- Rear half of a toy robot's trunk; carries batteries, gearbox, head and limbs. 200,000 a year.
- Datum: x from the centre, y = 0 at the joint with the front shell (+y rearward), z from the floor.
- Front shell: z 43.4 to 122, up to 37.4 mm each side.
- Limb hubs turn about y. Shoulders (±40.5, 106.5): bore 7.56 mm, rear face y = 4.3. Hips (±25.5, 55): bore 7.47 mm at y = 0, narrowing forward by 0.6 degrees a side, rear face y = 2.6. Front bosses, 4.6 mm, end on these axes at y = -3.5 and -7.5. From each hub a lever, 7.4 mm wide and 2.4 mm thick, centred on y = 0, runs out to the limb; it swings from 39 to 101 degrees outward from straight down at the shoulders, and from 18 to 63 at the hips. Behind each shoulder lever, two 0.8 mm leads to the hand leave by the same opening and reach back to y = 3.35.
- Gearbox: three 4.76 mm sockets, floors at y = 8.7, at (±29, 86) and (14.6, 54.6).
- Head's neck: 18.6 mm radius sideways, 17.1 rearward; flange at z 118.8 to 120.3.
- A cone tip of 3.6 mm radius enters the underside on the z axis.
- Three LR6 cells, contacts 0.4 mm thick, two of them with a 3.1 mm wide tail that goes forward through the bay's floor, at x = -21.25 at the top end and 21.25 at the bottom end; tool-only door; a reversed cell must not connect.
- Up to 66 N on a shoulder.

Nearly everything here points along y, so I mould it in ABS with a tool that opens that way, with 1.5 mm walls.

The limbs turn on hollow posts, 7.0 mm at the free end and slightly thicker at the root. That leaves about 0.14 mm of radial play at the hips and 0.23 mm or more at the shoulders. Each post ends in a socket for the front boss, and a screw from behind ties the two, so a 66 N shoulder load is held at both ends of the post. Thin ribs stop the hubs 0.2 mm behind their faces.

The bay is 46 × 55 × 14.9 mm. Three cells take 43.5 × 50.5 mm, and the spare height holds contacts and springs. Beside each plus contact stand two ribs, 6.5 mm apart and 0.6 mm proud of it. The plus nub passes between them; a flat minus end stops on them. The door gets two tab slots and one screw boss. The neck flange is trapped under the top wall.

The part in FreeCAD (millimetres):

```python
"""Torso back. With the battery bay and the limbs' posts"""

import math
import FreeCAD as App
import Part
from FreeCAD import Vector

WALL = 1.5
DRAFT = 1.0
RIB_DRAFT = 0.6
LEAD_IN = 0.3
SHOULDER = (40.5, 106.5)
HIP = (25.5, 55)
CURVE = 1
HELMET_DEPTH, HELMET_FULL = 0.92, 2.15  # depth to width; 2 is an ellipse
NECK_GROOVE_R = 18.6
TORSO = [(44.5, 13.5, 13), (48, 20, 18.5), (54, 27, 23), (61, 31.6, 25.8), (70, 34.4, 28), (82, 36.2, 29.5), (94, 37.2, 30), (104, 37.4, 29.2), (112, 37.1, 27.2), (117.5, 36.2, 24), (120.7, 34.4, 19.5), (122, 31.5, 15)]
TORSO_TOP, TORSO_FULL, BACK_DEPTH = TORSO[-1][0], 3.3, 0.93
CROTCH, CROTCH_W = [(43.4, 12, 16), (46.2, 14, 19.6), (51, 16, 22), (56.5, 17, 23.8)], 13.2
LOBE_R, SHOULDER_DEPTH, HIP_DEPTH, LOBE_ROOF = 11, 11.5, 17, 13
PILOT_D = 1.85
CLEAR_D = 2.6
SMALL_PILOT_D = 1.6
BOSS_R, TUBE_R, WELL_R, SPIGOT, WELL_FLOOR = 2.3, 3.5, 2.4, 1, 1.3
TONGUE_T = 2.4
HUB_R = 5
SHOULDER_HUB, HIP_HUB_BACK, HIP_POST_Y = 4.3, 2.6, -8.5
SHOULDER_POST_Y = -SHOULDER_HUB - 0.2
SHOULDER_SWEEP, HIP_SWEEP = (14, 125.5), (-6.5, 88)  # openings in the lobes, from straight down; their edges stop a forced limb, and bear 1 N m
CROTCH_HOLE_R = 5
CASE_MOUNTS, MOUNT_Y = [(29, 86), (-29, 86), (14.6, 54.6)], 8.7
BAY_HALF, BAY_Z, BAY_Y, CELL_PITCH = 23, (60, 115), (12.1, 27), 15
CELLS = [(-CELL_PITCH, 1), (0, -1), (CELL_PITCH, 1)]  # x, and the way that the plus pole points
BACKPACK = [(0, 49.6), (9, 49.6), (29.2, 60), (29.2, 116), (24.5, 120.7), (0, 120.7)]
DOOR = [(0, 51.8), (3.6, 51.8), (5.6, 58.4), (24.6, 58.4), (24.6, 116.6), (0, 116.6)]
DOOR_SCREW, DOOR_CUP, DOOR_TABS = (0, 55.4), (3.2, 1.2, 1), (7.5, 5)  # cup: radius, how far it stands in, floor; tabs: from the middle, width
CONTACT_T = 0.4
CONTACT_TAIL = (19.7, 3.1, 5)
KEY_X = (3.25, 4.3)
KEY_PROUD = 0.6
KEY_H = 9.2
POLE_MARK = (6, 1.2, 0.3, 18)  # plus and minus in the floor: size, stroke, depth, from the middle


def slope(degrees):
    return math.tan(math.radians(degrees))


def body(rows, grow=0.0, full=2.0):
    """The front of a smooth solid along z through rows (z, x0, x1, depth), grown or shrunk all round. It reaches just past the parting, and its ends lean for draft."""
    sections, last = [], len(rows) - 1
    for k, (z, x0, x1, depth) in enumerate(rows):
        a, b = rows[max(k - 1, 0)], rows[min(k + 1, last)]
        rates = [way * (b[i] - a[i]) / (b[0] - a[0]) for i, way in ((1, -1), (2, 1), (3, 1))]
        end = (k == last) - (k == 0)
        rise = grow * (end or -sum(r / math.hypot(1, r) for r in rates) / 3)
        left, right, front = (grow * math.hypot(1, r) + r * rise for r in rates)
        middle, half = (x0 - left + x1 + right) / 2, (x1 + right - x0 + left) / 2
        points = []
        for step in range(20):
            s, c = math.sin(math.radians(18 * step)), math.cos(math.radians(18 * step))
            r = (abs(s) ** full + abs(c) ** full) ** (-1 / full)
            y = (depth + front) * r * c
            points.append(Vector(middle + half * r * s, y, z + rise + end * y * slope(DRAFT)))
        curve = Part.BSplineCurve()
        curve.interpolate(Points=points, PeriodicFlag=True, Parameters=[float(i) for i in range(21)])
        sections.append(Part.Wire([curve.toShape()]))
    loft = Part.makeLoft(sections, True, False, False, 8)
    return common(loft, FRONT.translated(Vector(0, PAST, 0)))


def centred(rows, depth=1.0):
    """Rows (z, half width, depth) of a body on the centre line."""
    return [(r[0], -r[1], r[1], r[-1] * depth) for r in rows]


def both(points):
    """A whole outline from its right half, which starts and ends on x = 0."""
    whole = points + [(-x, z) for x, z in points[-2:0:-1]]
    return [p for k, p in enumerate(whole) if p[0] or whole[k - 1][1] != p[1]]


def mirrored(solid, normal):
    """The image of a placed solid in the plane through the origin."""
    return Part.Compound([solid]).mirror(Vector(0, 0, 0), normal).Solids[0]


def twin(*solids):
    """Each solid and its image on the other side."""
    return [s for solid in solids for s in (solid, mirrored(solid, Vector(1, 0, 0)))]


def rear(*solids):
    """Solids drawn for a front half, turned over for the back half."""
    return [mirrored(s, Vector(0, 1, 0)) for s in solids]


def beside(points, by):
    """The points moved to the right of their way."""
    out = []
    for k, p in enumerate(points):
        before, after = points[k - 1], points[(k + 1) % len(points)]
        a = Vector(p[0] - before[0], p[1] - before[1], 0).normalize()
        b = Vector(after[0] - p[0], after[1] - p[1], 0).normalize()
        way = (a + b) * (by / (1 + a.dot(b)))
        out.append((p[0] + way.y, p[1] - way.x, *p[2:]))
    return out


def outline(points, y, grow=0.0):
    """The closed wire through points (x, z) at y."""
    area = sum(a[0] * b[1] - a[1] * b[0] for a, b in zip(points, points[1:] + points[:1]))
    points, edges, run = beside(points, grow if area > 0 else -grow), [], []
    for p in points + points[:1]:
        run.append(Vector(p[0], y, p[1]))
        if len(p) == 2 and len(run) > 1:
            edges.append((Part.LineSegment(*run) if len(run) == 2 else Part.Arc(*run)).toShape())
            run = run[-1:]
    return Part.Wire(edges)


def prism(points, at=0.0, grow=0.0, draft=DRAFT, span=(3, -42)):
    """An outline drawn along y: true to size at y = at, and narrower toward -y by the draft."""
    return Part.makeLoft([outline(points, y, grow + (y - at) * slope(draft)) for y in span], True, True)


def box(x0, x1, z0, z1):
    return [(x0, z0), (x1, z0), (x1, z1), (x0, z1)]


def post(at, r, y0, y1, draft=0.0):
    """A round post or hole along y at (x, z), of radius r at y0, which widens toward y1 by the draft."""
    length, way = abs(y1 - y0), math.copysign(1, y1 - y0)
    shape = Part.makeCone(r, r + length * slope(draft), length) if draft else Part.makeCylinder(r, length)
    turn = App.Rotation(Vector(0, 0, 1), Vector(way, 0, 0), Vector(0, way, 0), "ZXY")
    shape.Placement = App.Placement(Vector(at[0], y0, at[1]), turn)
    return shape


def peg(at, r, y0, y1, lead_in=LEAD_IN):
    """A post that narrows by the draft toward its free end at y1, which has a lead-in."""
    shape = post(at, r, y0, y1, -RIB_DRAFT)
    rim = [e for e in shape.Edges if isinstance(e.Curve, Part.Circle) and abs(e.CenterOfMass.y - y1) < 1e-4]
    return one(shape.makeChamfer(lead_in, rim))


def upright(x, r, z0, z1):
    """A round shaft or bore along z on the parting plane."""
    shape = Part.makeCylinder(r, z1 - z0)
    shape.Placement = App.Placement(Vector(x, 0, z0), App.Rotation(Vector(0, 0, 1), math.degrees(math.atan2(0.8, 0.6))))
    return shape


def block(x0, x1, y0, y1, z0, z1):
    return Part.makeBox(x1 - x0, y1 - y0, z1 - z0, Vector(x0, y0, z0))


def one(shape):
    return max(shape.Solids, key=lambda s: s.Volume)


def union(first, *others):
    """Each solid overlaps one before it."""
    for other in others:
        first = one(first.fuse(other))
    return first


def common(first, *others):
    for other in others:
        first = one(first.common(other))
    return first


FRONT, PAST = block(-90, 90, -60, 0, -90, 210), 1.6


def pairs(*places):
    return [(side * x, z) for x, z in places for side in (1, -1)]


def polar(at, r, degrees):
    return at[0] + r * math.cos(math.radians(degrees)), at[1] + r * math.sin(math.radians(degrees))


def pilot(at, y0, y1, d=PILOT_D):
    """The cored hole for a tapping screw, from its mouth at y0."""
    return post(at, d / 2, y0, y1, -RIB_DRAFT)


def boss(at, end, floor):
    """A screw boss that ends at y = end and is cored down to the wall."""
    return one(post(at, BOSS_R, end, floor, RIB_DRAFT).cut(pilot(at, end - 0.1, floor + 2)))


def well(at, start, draft=RIB_DRAFT):
    """The cutter in a tube: socket for the boss, hole, and well for the head."""
    return union(post(at, BOSS_R + 0.08, start - 1, start + SPIGOT), post(at, CLEAR_D / 2, start, start + 4), post(at, WELL_R, start + SPIGOT + WELL_FLOOR, 45, draft))


def rib(points, end, floor):
    """A rib that is true to its outline at its free end, and thickens toward its floor."""
    return prism(points, end, draft=math.copysign(RIB_DRAFT, floor - end), span=(end, floor))


def notch(points, depth):
    """An opening in the rim of a front half."""
    return prism(points, -depth, span=(2, -depth))


def sweep_notch(at, sweep, depth):
    """The opening through which a limb's lever leaves its lobe."""
    a, b = sweep[0] - 90, sweep[1] - 90
    return notch([polar(at, 8, a), polar(at, 13, a), (*polar(at, 13, (a + b) / 2), CURVE), polar(at, 13, b), polar(at, 8, b), (*polar(at, 8, (a + b) / 2), CURVE)], depth)


def neck(r, z0, z1):
    return body([(z, -r, r, r * HELMET_DEPTH) for z in (z0, z1)], full=HELMET_FULL)


def lobe(at, depth, ridge, grow=0.0):
    """The round cover of a shoulder or hip, with a ridge across its face."""
    fall = 2 * LOBE_R * slope(LOBE_ROOF)
    face = -depth - grow
    points = [Vector(-20, 9, -2 * LOBE_R), Vector(-20, face + fall, -2 * LOBE_R), Vector(-20, face, 0), Vector(-20, face + fall, 2 * LOBE_R), Vector(-20, 9, 2 * LOBE_R)]
    roof = Part.Face(Part.makePolygon(points + points[:1])).extrude(Vector(40, 0, 0))
    shape = common(post((0, 0), LOBE_R + grow + 2 * slope(DRAFT), 2, -25, -DRAFT), roof)
    shape.Placement = App.Placement(Vector(at[0], 0, at[1]), App.Rotation(Vector(0, 1, 0), ridge))
    return shape


def torso_body(grow=0.0):
    trunk = body(centred(TORSO, BACK_DEPTH), grow, TORSO_FULL)
    crotch = common(prism(box(-CROTCH_W / 2, CROTCH_W / 2, 40, 60), -20, grow), body(centred(CROTCH, BACK_DEPTH), grow, 6))
    hips = twin(lobe(HIP, HIP_DEPTH, 45, grow))
    face = -BAY_Y[1] - WALL - grow
    backpack = common(prism(both(BACKPACK), face, grow, 2.5, (-11, face)), prism(both(BACKPACK), face, grow * 0.6 - 1.4, 45, (-9, face - 0.5)))
    return union(trunk, crotch, *hips, *twin(lobe(SHOULDER, SHOULDER_DEPTH, 0, grow)), backpack)


def torso_notches():
    """For the neck, the cone tip and the levers."""
    collar = neck(NECK_GROOVE_R + 0.1, TORSO_TOP - 2.6, TORSO_TOP + 3)
    shoulder = sweep_notch(SHOULDER, SHOULDER_SWEEP, 3.8)
    return [collar, upright(0, CROTCH_HOLE_R, 40, 47.5), *twin(shoulder, sweep_notch(HIP, HIP_SWEEP, TONGUE_T / 2 + 0.6))]


def bay(grow=0.0, draft=RIB_DRAFT):
    return prism(box(-BAY_HALF, BAY_HALF, *BAY_Z), BAY_Y[0], grow, draft, (BAY_Y[0] - grow, 33))


def door_recess(grow=0.0, floor=BAY_Y[1]):
    return prism(both(DOOR), BAY_Y[1], grow, RIB_DRAFT, (floor, 32))


def tab_slots(top, floor):
    return twin(block(DOOR_TABS[0] - DOOR_TABS[1] / 2 - 0.2, DOOR_TABS[0] + DOOR_TABS[1] / 2 + 0.2, floor, BAY_Y[1], BAY_Z[1] - 1, top))


def half_turn(shape):
    """The same at the other end of the battery bay."""
    return shape.rotated(Vector(0, 0, sum(BAY_Z) / 2), Vector(0, 1, 0), 180)


def pad(x, z, width, height, y0, y1):
    """A block along y, centred on (x, z)."""
    return block(x - width / 2, x + width / 2, y0, y1, z - height / 2, z + height / 2)


posts = [(at, start, hub) for place, start, hub in ((SHOULDER, SHOULDER_POST_Y, SHOULDER_HUB), (HIP, HIP_POST_Y, HIP_HUB_BACK)) for at in pairs(place)]
floor, top, cup = BAY_Y[0], BAY_Z[1], BAY_Y[1] - DOOR_CUP[1]
middle = sum(BAY_Z) / 2

# the skin, with stock for the posts that stand out of it
torso = union(rear(common(torso_body(), FRONT))[0], *[post(at, TUBE_R + 0.7, 1, start - 0.5) for at, start, _ in posts])

# the hollow, which also frees the posts from their stock
hollow = union(rear(torso_body(-WALL))[0], *[post(at, TUBE_R + 1.5, 1, start - 1) for at, start, _ in posts])
hollow = hollow.cut([bay(WALL), door_recess(WALL, BAY_Y[1] - WALL)])
hollow = hollow.cut([post(DOOR_SCREW, BOSS_R, cup - 6.8, 30, RIB_DRAFT), post(DOOR_SCREW, DOOR_CUP[0] + WALL, cup - WALL, 30)])
hollow = hollow.cut([peg(at, TUBE_R + (30 - start) * slope(RIB_DRAFT), 30, start) for at, start, _ in posts])
hollow = hollow.cut([rib(box(x - 0.5, x + 0.5, z - HUB_R, z + HUB_R), hub + 0.2, 30) for (x, z), _, hub in posts])  # the hubs lie on these
hollow = hollow.cut([boss(at, MOUNT_Y, 31) for at in CASE_MOUNTS])
torso = torso.cut(hollow)

torso = torso.cut([*rear(*torso_notches()), *[well(at, start) for at, start, _ in posts]])
torso = torso.cut(union(bay(), door_recess(0.1)))
torso = torso.cut([*tab_slots(top + 4, BAY_Y[1] - WALL - 0.2), union(post(DOOR_SCREW, DOOR_CUP[0] + 0.2, cup, BAY_Y[1] + 0.5), pilot(DOOR_SCREW, cup + 0.1, cup - 5.7, SMALL_PILOT_D))])

# ribs between the cells; the contacts stand between their ends and the wall
low, high = floor - 0.5, floor + 2.8
ribs = [pad(side * CELL_PITCH / 2, middle, 1.3, top - BAY_Z[0] - 2, low, high) for side in (-1, 1)]
ribs += [pad(k * CELL_PITCH, middle + end * (top - BAY_Z[0] - 3.2) / 2, 2.8, 1.2, low, high) for k in (-1.5, -0.5, 0.5, 1.5) for end in (1, -1)]
ribs += [pad(-CELL_PITCH / 2, top - 0.5, 1, 2, low, high), pad(CELL_PITCH / 2, BAY_Z[0] + 0.5, 1, 2, low, high)]
torso = torso.fuse(ribs)
keys = [rib(box(x + way * KEY_X[0], x + way * KEY_X[1], top - CONTACT_T - KEY_PROUD, top + 0.5), floor + KEY_H, floor - 0.5) for x in (-CELL_PITCH, CELL_PITCH, 0) for way in (1, -1)]
torso = torso.fuse([*keys[:4], *map(half_turn, keys[4:])])

size, stroke, depth, reach = POLE_MARK
marks = [pad(x, middle + end * reach, size, stroke, floor - depth, floor + 1) for x, _ in CELLS for end in (1, -1)]
marks += [pad(x, middle + way * reach, stroke, size, floor - depth, floor + 1) for x, way in CELLS]
torso = torso.cut(marks)
tail = block(-CONTACT_TAIL[0] - CONTACT_TAIL[1] - 0.2, -CONTACT_TAIL[0] + 0.2, floor - 2, floor, top - 1, top)
torso = torso.cut([tail, half_turn(tail)])

result = one(torso).removeSplitter()
Part.show(result)
```
